Two rear rotors of a toy quadcopter must swing together, by hand, between level for flight and upright, 90° on, and click at both ends; for driving, the hull that the craft docks in stops the rings' rear faces at 78°. Measured from the middle of the swing axis with the rotors level, the 8.5 × 20 mm motors stand at 36 mm each side with their tops at axis height, each pushing 0.34 N and fed by two 0.8 mm leads that run inboard; 53 mm propellers turn 4.5 mm above and need guarding, and the craft lands on a plane 24.6 mm below. The body's tail, 10.4 mm wide, offers split seats of 8.3 mm bore, a stop face 2.7 mm above the axis in front, another 2.7 mm behind the axis and more than 6.1 mm below it, and from behind a sprung plunger 1.8 mm thick, with a ridge of 10° flanks, that presses 3.6 N when 4.7 mm from the axis and 0.97 N more per millimetre. Splashes are normal; 100,000 a year.

Making both ducts and the axle one ABS moulding keeps the rotors parallel and leaves nothing to fasten. The axis crosses the rotor axes, so thrust has no lever on the hinge.

The axle is 8 mm, with 0.3 mm of play in its seats. A cam in its middle reaches 7.4 mm and points at the plunger at half swing, so the spring pushes toward whichever stop is nearer. At a stop that is 3.6 N × 5.5 mm, about 20 mN m. On the hull, at 78°, it is 4.6 N × 4.6 mm, about 21 mN m. A lug 5.4 mm thick meets both stop faces.

The rings have 1 mm walls at a 53.6 mm throat and thicken toward the axle, where the load enters. Rims 4.5 mm above the axis would end level with the middle of the blades, whose upper edges stand up to 1.6 mm higher. So a collar carries each ring up to 7 mm above the axis, 0.9 mm past those edges. At the top it is 57 mm inside and 59 mm outside, which leaves 13 mm between the two collars for the 10.4 mm tail. Its outside narrows upward, because a flare above the axle's shoulders would lock in the mould. Motors snap into slotted cups whose legs are the landing feet. The mould opens along the duct axes. A slot cored into the axle from above thins it against sink marks, and grooves underneath take the leads.

The part in CadQuery (millimetres):

```python
"""Tilt carrier. Both rear ducts on one axle, level; the origin is the middle of the axle."""

import math
import cadquery as cq

ROTOR_Y = 36
PIVOT_Z = 34.5  # tilt axis; the ducts' own heights count from 34.5 below it, the carrier's from the axis
TILT_UPRIGHT = 90
WALL = 1
DRAFT = 1
RIB_DRAFT = 0.6
CUP_DRAFT = 0.55
LIP_R, LIP_Z, BRIM_Z = 30, 39, 38.4
THROAT_R, RING_Z = 26.8, 31
RING_OUTSIDE = [(THROAT_R + WALL, RING_Z), (28.45, 35), (LIP_R, BRIM_Z)]
RING_INSIDE = [(28.9, LIP_Z), (27.3, 35.3), (THROAT_R, RING_Z)]
RING_GUARD = [(28.4, 38), (29.6, 38), (29.5, 41.5), (28.5, 41.5)]  # a collar on each ring, higher than the blades; it narrows upward to leave the mould
SPOKE_LINE = [(3.8, 26.5), (16, 27.6), (27.4, 32.6)]
SPOKE_W, SPOKE_H, MAIN_SPOKE_W, MAIN_SPOKE_H, MAIN_SPOKE_R = 2.3, 3, 3.8, 3.4, 0.6
SPOKE_FLARE, SPOKE_FLARE_SHARE = 5.4, 0.2  # the inboard spoke widens to the ring over its last fifth
LEAD_WAY = 1.7  # groove for a motor's two leads
CUP_R, CUP_TOP, CUP_MOUTH_R = 5.55, 35.6, 1.7
CUP_Z = 9.9  # the cups' legs are the feet that it lands on
CUP_PAD_W, CUP_PAD_R, CUP_WINDOW_W, CUP_WINDOW_Z, CUP_SLOT_ANGLE, CUP_SLOT_Z = 3.8, 6.1, 2.2, 32.4, 25, 23.3
MOTOR_D = 8.5
MOTOR_L = 20
MOTOR_TOP = 34.5
CAN_PRESS = 0.08
LAND_PRESS = 0.2
CUP_BARB, CUP_BARB_W = 0.4, 1.4
AXLE_D = 8
SHOULDER_Y = 6
AXLE_GROOVE = 1.2
AXLE_CORE = (1.4, 10, 4.6)  # a slot from above keeps the axle from sinking
RING_PAD_AT, RING_PAD_D = 7, 45.4  # a crescent that thickens each rear ring toward the axle
CAM_THROW, CAM_R, CAM_ANGLE, CAM_Y, LUG_R, LUG_T = 6.6, 0.8, 36, 1.6, 7.5, 5.4
ENTRY_Z = 33.4


def slope(angle):
    return math.tan(math.radians(angle))


def polygon(points, plane="XY"):
    return cq.Workplane(plane).polyline(points).close()


def turned(points, centre=(0, 0)):
    """A solid of revolution about an upright axis, from points (r, z)."""
    return polygon(points, "XZ").revolve(360, (0, 0, 0), (0, 1, 0)).translate((*centre, 0))


def pair(shape):
    """A shape and its mirror image on the other side."""
    return shape.union(shape.mirror("XZ"))


def around(shape, *angles):
    """Copies of a shape, turned about the upright axis."""
    first, *others = [shape.rotate((0, 0, 0), (0, 0, 1), angle) for angle in angles]
    for other in others:
        first = first.union(other)
    return first


def drafted(profile, z0, z1, angle=RIB_DRAFT):
    """A profile on the XY plane, pulled from z0 to z1 and narrowing toward z1."""
    solid = profile.extrude(abs(z1 - z0), taper=angle)
    if z1 < z0:
        solid = solid.mirror("XY")
    return solid.translate((0, 0, z0))


def rib(x0, x1, y0, y1, z0, z1, angle=RIB_DRAFT):
    return drafted(polygon([(x0, y0), (x1, y0), (x1, y1), (x0, y1)]), z0, z1, angle)


def post(x, y, d, z0, z1, angle=RIB_DRAFT):
    """A round boss or core pin, d across at z1 and wider toward z0."""
    return turned([(0, z0), (d / 2 + abs(z1 - z0) * slope(angle), z0), (d / 2, z1), (0, z1)], (x, y))


def across(points, reach=45):
    """A side view (x, z), pulled through the whole width."""
    return polygon(points, "XZ").extrude(reach, both=True)


def at_rear_ducts(shape):
    """A shape from a duct's own frame, placed in the carrier at both rear ducts."""
    placed = shape.rotate((0, 0, 0), (0, 0, 1), -90).translate((0, ROTOR_Y, -PIVOT_Z))
    return around(placed, 0, 180)


CAM_CREST = TILT_UPRIGHT / 2  # the tilt at which the cam's nose points at the plunger
MOTOR_Z = MOTOR_TOP - MOTOR_L
AXLE_GROOVE_Z = PIVOT_Z - AXLE_D / 2 + AXLE_GROOVE


def ring_bore(grow=0):
    """The room inside a duct's ring, reaching grow into its wall."""
    points = [(r + grow, z) for r, z in RING_INSIDE]
    return (
        cq.Workplane("XZ")
        .moveTo(*points[0])
        .threePointArc(points[1], points[2])
        .lineTo(points[2][0], CUP_Z)
        .lineTo(0, CUP_Z)
        .lineTo(0, LIP_Z)
        .close()
        .revolve(360, (0, 0, 0), (0, 1, 0))
    )


def lead_way(roof):
    """The groove under the inboard spoke, on through the ring and no higher than roof."""
    room = (
        cq.Workplane()
        .box(LIP_R, 2 * LEAD_WAY, roof, centered=(False, True, False))
        .translate((CUP_R + 0.1, 0, 0))
    )
    return (
        cq.Workplane("XZ")
        .moveTo(*SPOKE_LINE[0])
        .threePointArc(SPOKE_LINE[1], SPOKE_LINE[2])
        .lineTo(LIP_R, ENTRY_Z)
        .lineTo(LIP_R, CUP_SLOT_Z + 1)
        .lineTo(SPOKE_LINE[0][0], CUP_SLOT_Z + 1)
        .close()
        .extrude(LEAD_WAY / 2, both=True)
        .intersect(room)
    )


def cup_windows():
    """Three windows in the cup's shoulder; under each, the way down to a barb."""
    top, barb_z = CUP_TOP + 0.1, MOTOR_Z - 0.1
    taper = (top - barb_z) * slope(RIB_DRAFT)
    window = rib(CUP_MOUTH_R + 0.9, 6, -CUP_WINDOW_W / 2, CUP_WINDOW_W / 2, top, CUP_WINDOW_Z)
    way = rib(CUP_MOUTH_R + 0.95, (MOTOR_D - LAND_PRESS) / 2 + taper, -CUP_BARB_W / 2 - taper - 0.05, CUP_BARB_W / 2 + taper + 0.05, top, barb_z)
    return around(window.union(way), 0, 120, 240)


def spokes():
    """The three spokes, as far as the middle of the ring's wall."""
    path = cq.Workplane("XZ").moveTo(*SPOKE_LINE[0]).threePointArc(SPOKE_LINE[1], SPOKE_LINE[2])
    line = path.val()

    def station(along):
        return cq.Plane(line.positionAt(along), (0, 1, 0), line.tangentAt(along))

    def section(along, width, height):
        return cq.Sketch().rect(width, height).vertices().fillet(MAIN_SPOKE_R).moved(cq.Location(station(along)))

    thin = cq.Workplane(station(0)).ellipse(SPOKE_W / 2, SPOKE_H / 2).sweep(path)
    main = cq.Workplane().placeSketch(section(0, MAIN_SPOKE_W, MAIN_SPOKE_H)).sweep(path)
    flare = (
        cq.Workplane()
        .placeSketch(
            section(1 - SPOKE_FLARE_SHARE, MAIN_SPOKE_W - 0.2, MAIN_SPOKE_H - 0.2),
            section(1, SPOKE_FLARE, MAIN_SPOKE_H - 0.2),
        )
        .loft()
    )
    return main.union(flare).union(around(thin, 120, 240)).intersect(ring_bore(WALL / 2))


def duct(roof):
    """A ring with three spokes and a motor cup; the inboard spoke points along +x, and its groove ends at the height roof."""
    waist, bore = SPOKE_LINE[0][1], (MOTOR_D - CAN_PRESS) / 2
    ring = (
        cq.Workplane("XZ")
        .moveTo(*RING_OUTSIDE[0])
        .threePointArc(RING_OUTSIDE[1], RING_OUTSIDE[2])
        .lineTo(LIP_R - 0.2, LIP_Z)
        .lineTo(*RING_INSIDE[0])
        .threePointArc(RING_INSIDE[1], RING_INSIDE[2])
        .close()
        .revolve(360, (0, 0, 0), (0, 1, 0))
    )
    cup = turned([(0, CUP_Z), (CUP_R - (waist - CUP_Z) * slope(CUP_DRAFT), CUP_Z), (CUP_R, waist), (CUP_R - 0.12, MOTOR_TOP), (CUP_R - 0.9, CUP_TOP), (0, CUP_TOP)])
    pad = rib(bore, CUP_PAD_R, -CUP_PAD_W / 2, CUP_PAD_W / 2, waist - 0.4, MOTOR_TOP - 1.2, DRAFT)
    pad_groove = rib(CUP_PAD_R - 0.45, 7, -0.7, 0.7, MOTOR_TOP, waist + 1.2, DRAFT)
    can = turned([(0, CUP_Z), (bore + (MOTOR_TOP - CUP_Z) * slope(CUP_DRAFT), CUP_Z), (bore, MOTOR_TOP), (CUP_MOUTH_R, MOTOR_TOP), (CUP_MOUTH_R, CUP_TOP), (0, CUP_TOP)])
    part = (
        spokes()
        .union(ring)
        .union(cup)
        .union(around(pad, 60, 180, 300))
        .cut(around(pad_groove, 60, 180, 300))
        .cut(can)
    )
    # Slots part the cup's foot into three sprung legs, each with a land that grips the can and a barb behind it; the leads leave by a slot
    tip, flank = MOTOR_D / 2 - CUP_BARB, CUP_BARB_W / 2 + (RING_Z - MOTOR_Z) * slope(RIB_DRAFT)
    barb = across([(tip, RING_Z), (tip, MOTOR_Z - 0.5), (CUP_R - 0.95, CUP_Z + 2), (CUP_R - 0.7, CUP_Z + 2), (CUP_R - 0.7, RING_Z)]).intersect(rib(0, 6, -flank, flank, RING_Z, CUP_Z))
    slot = polygon([(r, side * r * slope(CUP_SLOT_ANGLE / 2)) for r, side in ((2, -1), (6, -1), (6, 1), (2, 1))])
    return (
        part.union(around(barb, 0, 120, 240))
        .cut(around(drafted(slot, CUP_Z, CUP_SLOT_Z), 60, 180, 300))
        .cut(cup_windows())
        .cut(lead_way(roof))
    )


def axle_grooves():
    return pair(rib(-LEAD_WAY / 2, LEAD_WAY / 2, CAM_Y + 0.4, SHOULDER_Y + 0.5, -AXLE_D / 2 - 1, AXLE_GROOVE_Z - PIVOT_Z))


def axle_core():
    width, length, depth = AXLE_CORE
    return drafted(cq.Workplane().slot2D(length, width, 90), AXLE_D / 2, AXLE_D / 2 - depth)


def cam():
    """The cam's nose and the lug, on the middle of the axle."""
    # The cam's nose passes the plunger half way, so that the spring presses the lug on either stop
    point = CAM_THROW + CAM_R / math.sin(math.radians(CAM_ANGLE / 2))
    flank = (point - AXLE_D / 4) * slope(CAM_ANGLE / 2)
    nose = (
        polygon([(-point, 0), (-AXLE_D / 4, -flank), (-AXLE_D / 4, flank)], "XZ")
        .extrude(CAM_Y, both=True)
        .edges("<X")
        .fillet(CAM_R)
        .rotate((0, 0, 0), (0, 1, 0), -CAM_CREST)
    )
    heel = (
        cq.Workplane()
        .box(AXLE_D / 2 + 0.05, 2 * CAM_Y, AXLE_D / 4, centered=(False, True, False))
        .translate((-AXLE_D / 2 - 0.05, 0, -AXLE_D / 4))
    )
    lug = cq.Workplane().box(LUG_R, 2 * CAM_Y, LUG_T, centered=(False, True, True))
    return nose.union(heel).union(lug)


carrier = (
    cq.Workplane("XZ")
    .circle(AXLE_D / 2)
    .extrude(SHOULDER_Y + 0.5, both=True)
    .union(pair(rib(-AXLE_D / 2 - 0.3, AXLE_D / 2 + 0.3, SHOULDER_Y, ROTOR_Y - THROAT_R, AXLE_D / 2 + 0.1, -AXLE_D / 2 - 0.1)))
    .union(pair(post(0, ROTOR_Y - RING_PAD_AT, RING_PAD_D, BRIM_Z - PIVOT_Z - 0.15, RING_Z - PIVOT_Z + 0.2)))
    .cut(pair(ring_bore(WALL * 0.4).translate((0, ROTOR_Y, -PIVOT_Z))))
    .union(cam())
    .cut(axle_core())
    .cut(axle_grooves())
    .cut(at_rear_ducts(lead_way(AXLE_GROOVE_Z)))
    .union(at_rear_ducts(duct(AXLE_GROOVE_Z)))
    .union(at_rear_ducts(turned(RING_GUARD)))
)

result = carrier
```
